In a round table-top oven, four small pizzas on thin steel blades bake on this part. Heights are from the step that it stands on.

- The step is a flat ring from radius 144 to 150.8 mm. Outside it a wall slopes up to a rim 9.5 mm high, which the blades must slide over.
- Four blades, 105 mm across, lie with their centres 92 to 98 mm from the axis.
- A 400 W ring element, 170 mm in diameter, heats it from below. The top of its tube is at 4.7 mm.
- A thermostat cap, 16 mm across, presses up on its middle at 10 mm height with 2 N and must not lift it.
- Two upright tubes, 6.5 mm thick, pass its back edge 110 mm from the axis, 12 mm each side of the centre line. They are the legs of an upper heater, a second ring 170 mm in diameter, whose underside is at 70 mm; the plate must come out beneath it.
- It must lift out without tools, wash clean and stand 255 °C.
- Yearly need: 50,000.

Heat arrives on one ring and must reach the whole surface, so conductivity decides the material. Aluminium 3003 carries about ten times the heat of stainless steel and draws easily. I use 2 mm sheet with a black coat on both faces, non-stick above and heat-absorbing below.

A drawn skirt, 300 mm across, stands on the step and locates the plate without fasteners. The plate is 12 mm high in all. That puts its underside on the thermostat cap at 10 mm and its top 2.5 mm above the rim, so the blades slide over. It weighs about 0.42 kg, or 4.1 N, twice the thermostat's push.

The edge has a 6 mm radius, which suits drawing and leaves a flat of 144 mm radius. A notch 36 mm wide, starting 102 mm from the axis, clears the upright tubes by 2.7 mm at the sides and 4.7 mm in front. The plate can be raised and drawn forward past them.

The part in OpenSCAD (millimetres):

```openscad
/*
Baking plate. The step that it stands on is at Z = 60.
*/

$fn = 96;

step_z = 60;
plate_r = 150;
plate_t = 2;
plate_z = 72;
bend_r = 6;
notch_w = 36;  // clears the upper heater's legs
notch_y = 102;
notch_r = 6;

eps = 0.01;

// Half section of a disc with a rounded upper edge
module disc_section(r, h, bend) {
    hull() {
        square([r, h - bend]);
        square([r - bend, h]);
        translate([r - bend, h - bend])
            circle(r = bend, $fn = 96);
    }
}

// A round pressing of even thickness under the upper face
module plate() {
    h = plate_z - step_z;

    translate([0, 0, step_z])
        rotate_extrude($fn = 360)
            difference() {
                disc_section(plate_r, h, bend_r);
                translate([-eps, -eps])
                    disc_section(plate_r - plate_t + eps, h - plate_t + eps, bend_r - plate_t);
            }
}

module notch() {
    translate([0, notch_y + plate_r / 2, step_z - eps])
        linear_extrude(plate_z - step_z + 2 * eps)
            offset(r = notch_r)
                offset(delta = -notch_r)
                    square([notch_w, plate_r], center = true);
}

difference() {
    plate();
    notch();
}
```
